A telescopic boom slides on replaceable pads at the mouth of each section, one on each of the four walls. Please design one pad that suits all eight places; that's 480 a year.

The gap between the fixed wall and the sliding section is 8.5 mm. Shims behind the pad fill nominally 1.25 mm, and 0.25 mm stays as play. The narrowest fixed wall is flat over 81 mm; the narrowest sliding face is flat over 70 mm. Both may have a weld seam along the middle, up to 12 wide and 2 high.

Two steel keys, 20 × 20 × 5 mm with 3 mm corners, are screwed to the fixed wall over the shims, 27 mm either side of the middle. They have to hold the pad against sliding drag. The worst pad carries about 21 kN at a friction of 0.2, outdoors, in wet and grit.

The stack fixes the thickness: 8.5 − 1.25 − 0.25 = 7 mm. The width is 80 mm, all that the narrowest wall's flat allows, and the length along the boom is 50 mm.

A groove 16 wide runs down the middle of both faces, 3.5 deep in the sliding face and 1.5 behind, so neither seam carries load until the pad is worn out. On the 70 mm flat, after groove and key windows, about 1,940 mm² still bears: 21,000 / 1,940 = 10.8 MPa. PA6 takes that and slides on painted steel without grease.

Two windows fit the keys. Along the boom they are 20.3 mm, with 0.15 mm a side. Across it that would do only while the pad is dry: soaked PA6 grows by about 2.5 %, which would move each window's inner edge from 16.85 to 17.27 mm from the middle, 0.27 mm into its key. So the windows are 21.3 mm across the boom; their inner edges then move from 16.35 to 16.76 mm, and stay 0.24 mm clear. Drag is 0.2 × 21 = 4.2 kN on two flats of 14 × 5 mm, or 30 MPa. The keys end 2 mm below the sliding face, so a pad can wear 1 mm and still keep steel off steel.

The groove in the sliding face has to last that long too. At 2.5 mm deep it would clear a 2 mm seam by only 0.5 mm, so after 0.5 mm of wear the seam would press on its floor. At 3.5 mm it still clears the seam by 0.5 mm after 1 mm of wear. The one behind is 1.5 mm deep, which keeps 2 mm between them. That is enough behind, as the shims hold the pad 1.25 mm off the wall. The deeper groove has to face the sliding section.

The pads are sawn from sheet and milled; 480 a year don't pay for a mould.

The part in CadQuery (millimetres):

```python
"""Mouth pad."""

import cadquery as cq

PAD = (50, 80, 7)
PAD_HOLES = 27
SEAM_GROOVE = (16, 3.5, 1.5)  # width, depth in the sliding face, depth behind; clears the shells' seams, whose root and bead are kept within 12 x 2
PAD_KEY = 20
PAD_KEY_R = 3
PAD_KEY_PLAY = (0.15, 0.65)  # a side, along the boom and across it, where soaked PA6 moves the windows outward
SIDES = (-1, 1)


def pad_windows():
    window = [PAD_KEY + 2 * play for play in PAD_KEY_PLAY]
    return (
        cq.Workplane("XY")
        .pushPoints([(0, s * PAD_HOLES) for s in SIDES])
        .rect(*window)
        .extrude(-PAD[2])
        .edges("|Z")
        .fillet(PAD_KEY_R)
    )


def seam_groove(z0, z1):
    return (
        cq.Workplane("XY", origin=(0, 0, z0))
        .rect(PAD[0], SEAM_GROOVE[0])
        .extrude(z1 - z0)
    )


pad = (
    cq.Workplane("XY")
    .rect(*PAD[:2])
    .extrude(-PAD[2])
    .cut(pad_windows())
    .cut(seam_groove(-SEAM_GROOVE[2], 0))  # behind
    .cut(seam_groove(-PAD[2], SEAM_GROOVE[1] - PAD[2]))  # in the sliding face
)

result = pad
```
